Under a fixed aluminium plate, the live foot of an RF shaft moves up and down. It needs an earthed box round it, in two halves; this is the front half. Twenty a year.

Datum: the plate's underside and the shaft's axis; x to the right, y to the rear. The moving parts reach from x -84 to 34, forward to y -64, and down to 171 at their lowest. They travel 50. Two 10 mm hoses leave to the left at y = 0 and travel with them, so the halves must leave a gap there. On the right and below, the halves should nearly meet at y = 0.

The plate has M4 threads at x -70 and 20, y -80. A motor stands to the right, from x 46.8. The live parts carry 500 V at 13.56 MHz. The half must come off to the front.

A screen needs surface and earth contact, not strength, so 1.5 mm 5052 will do, left bare. One laser-cut blank folds into a front wall, two sides, a floor, and a flange turned outward at the top. Two 4.5 holes in the flange take the plate's screws, which are reached from below.

The front wall's middle is at y -69, which leaves 4 to the moving parts. The sides are at x -92 and 42, 7 clear of them, and the right one stays 4 off the motor. The box is 180 deep, which leaves 7.5 between the lowest point and its floor.

The left side stops at y -9, so with its partner it leaves an 18 mm slot from top to bottom for the hoses. On the right and at the floor it ends 0.25 short of the middle, which leaves a seam of half a millimetre.

CAD program (FreeCAD, mm):

```python
"""Front contact can."""

import FreeCAD as App
import Part
from FreeCAD import Vector

SHEET = 1.5
CLEAR = {3: 3.4, 4: 4.5, 5: 5.5, 6: 6.6, 8: 9, 10: 11, 12: 13.5}  # clearance holes


def folded(path, t, start, end):
    """A sheet section along its middle line, bent with an inside radius of one thickness."""
    points = [Vector(x, y, start) for x, y in path]
    ways = [(b - a).normalize() for a, b in zip(points, points[1:])]
    left, right, inside, outside = [], [], [], []
    for point, a, b in zip(points, [ways[0], *ways], [*ways, ways[-1]]):
        out = Vector(-a.y - b.y, a.x + b.x, 0) * (t / 2 / (1 + a.dot(b)))
        left.append(point + out)
        right.append(point - out)
        turn = a.cross(b).z
        if abs(turn) > 1e-6:
            inside.append(point + out if turn > 0 else point - out)
            outside.append(point - out if turn > 0 else point + out)
    profile = Part.makePolygon(right + left[::-1] + right[:1])
    sheet = Part.Face(profile).extrude(Vector(0, 0, end - start))
    middle = Vector(0, 0, (end - start) / 2)
    for radius, bends in ((t, inside), (2 * t, outside)):
        edges = [e for e in sheet.Edges
                 if any((e.CenterOfMass - corner - middle).Length < 1e-4 for corner in bends)]
        sheet = sheet.makeFillet(radius, edges)
    return sheet


def corners(w, h, about=(0, 0)):
    return [(about[0] + i * w / 2, about[1] + j * h / 2) for i in (-1, 1) for j in (-1, 1)]


CAN_X, CAN_HALF, CAN_H, CAN_SLOT = (-92, 42), 69, 180, 18
CAN_SCREWS = corners(90, 2 * CAN_HALF + 22, (sum(CAN_X) / 2, 0))


def contact_can(side):
    """Half of the earthed box round the live end of the stem; the hoses rise and fall in the slot between the halves' left ends."""
    (left, right), y, m = CAN_X, side * CAN_HALF, SHEET / 2
    walls = folded([(left, side * CAN_SLOT / 2), (left, y), (right, y), (right, side * 0.25)], SHEET, 5 - CAN_H, -5)
    # drawn in (y, z) and extruded along x
    ends = folded([(y + side * 19, -m), (y, -m), (y, m - CAN_H), (side * 0.25, m - CAN_H)], SHEET, left + 4, right - 4)
    ends = ends.rotated(Vector(0, 0, 0), Vector(1, 1, 1), 120)
    can = walls.fuse(ends).removeSplitter()
    holes = [Part.makeCylinder(CLEAR[4] / 2, SHEET, Vector(sx, sy, -SHEET)) for sx, sy in CAN_SCREWS]
    return can.cut(holes)


result = contact_can(-1)
Part.show(result)
```
